- Houses the ball at either end of a motion platform's leg. 60 a year.
- Datum: ball centre, on the leg's axis.
- Leg end: male M12 × 1.25, 16 or 18 long; the leg's face meets the socket 47 below the ball centre. It is screwed on with a spanner.
- Ball seat: Ø30.9, its floor 16.5 below the centre, on a shim Ø30 × 0.5.
- Closing ring: male M32 × 1, reaching 7 below the centre. Its head, Ø35 with two flats 32 apart, lands 0.5 above the centre and is tightened to 50 N m, about 9 kN.
- The closed joint is greased from the leg end.
- Loads: 1005 N push, 844 N pull; about 160 N m (estimate) if the ball's stud is driven onto the ring.
- The nearest joint's centre is 84 away.

Bending on a stop landing sizes this part, not the leg's push. I turn it from 42CrMo4 bar as sold, with a yield of about 650 MPa, and mill the hexagon.

The shank is 17 across flats round the M12 thread. At 160 N m it sees about 160,000 / 413 mm³ = 390 MPa. The thread is 21 deep, so the longest leg end, 18, doesn't bottom.

The head is Ø35, flush with the ring. Its mouth takes the ring's 9 kN on about 113 mm², or 80 MPa, so the ring locks against steel and never squeezes the ball. Below the M32 thread, a Ø31 bore guides the seat and ends 17 under the ball centre, which leaves 0.5 for the shim.

The head's floor is 6 thick outside the shank. A Ø10.8 hole, 9 long, joins the two bores: it is the M12 tapping bore carried on, and lets grease through. The outer corner is rounded to 5, which starts 1 below the bore's floor and so keeps the full 2 of wall.

The model, in CadQuery:

```python
"""Ball socket."""

import math

import cadquery as cq

joint_thread = 12
joint_core = 10.8
socket_d, socket_l, socket_af, socket_round, socket_face, socket_blend = 35, 47, 17, 19.4, 16.8, 5
socket_mouth, socket_shank = 0.5, 23  # from the ball's centre
ring_thread = 32
ring_tap = 9
seat_d = 31
seat_floor = 16.5
socket_tap = 21
shim_t = 0.5
socket_floor = seat_floor + shim_t


def turned(*outline):
    """A turned solid, from the (diameter, z) corners of half its section."""
    return (
        cq.Workplane("XZ")
        .polyline([(d / 2, z) for d, z in outline])
        .close()
        .revolve(360, (0, 0), (0, 1))
    )


def outside_hexagon(af, z, height):
    return (
        cq.Workplane("XY", origin=(0, 0, z))
        .circle(af)
        .polygon(6, af / math.cos(math.pi / 6))
        .extrude(height)
    )


socket_outline = [(socket_face, -socket_l), (socket_round, 1 - socket_l), (socket_round, -socket_shank), (socket_d, -socket_shank), (socket_d, socket_mouth - 0.2), (socket_d - 0.4, socket_mouth)]


def lead_in(d, z, depth):
    """A 45 degree chamfer at the mouth z of a hole; depth is signed."""
    return turned((0, z), (d + 2 * abs(depth), z), (d, z + depth), (0, z + depth))


bore = turned(
    (0, socket_mouth), (ring_thread, socket_mouth), (ring_thread, -ring_tap), (seat_d, -ring_tap),
    (seat_d, -socket_floor), (joint_core, -socket_floor), (joint_core, socket_tap - socket_l),
    (joint_thread, socket_tap - socket_l), (joint_thread, -socket_l), (0, -socket_l),
)

socket = (
    turned((0, -socket_l), *socket_outline, (0, socket_mouth))
    .edges("%CIRCLE")
    .edges(cq.selectors.RadiusNthSelector(-1))
    .edges("<Z")
    .fillet(socket_blend)
    .cut(outside_hexagon(socket_af, -socket_l, socket_l - socket_shank))
    .cut(bore)
    .cut(lead_in(joint_thread, -socket_l, 0.3))
)

result = socket
```
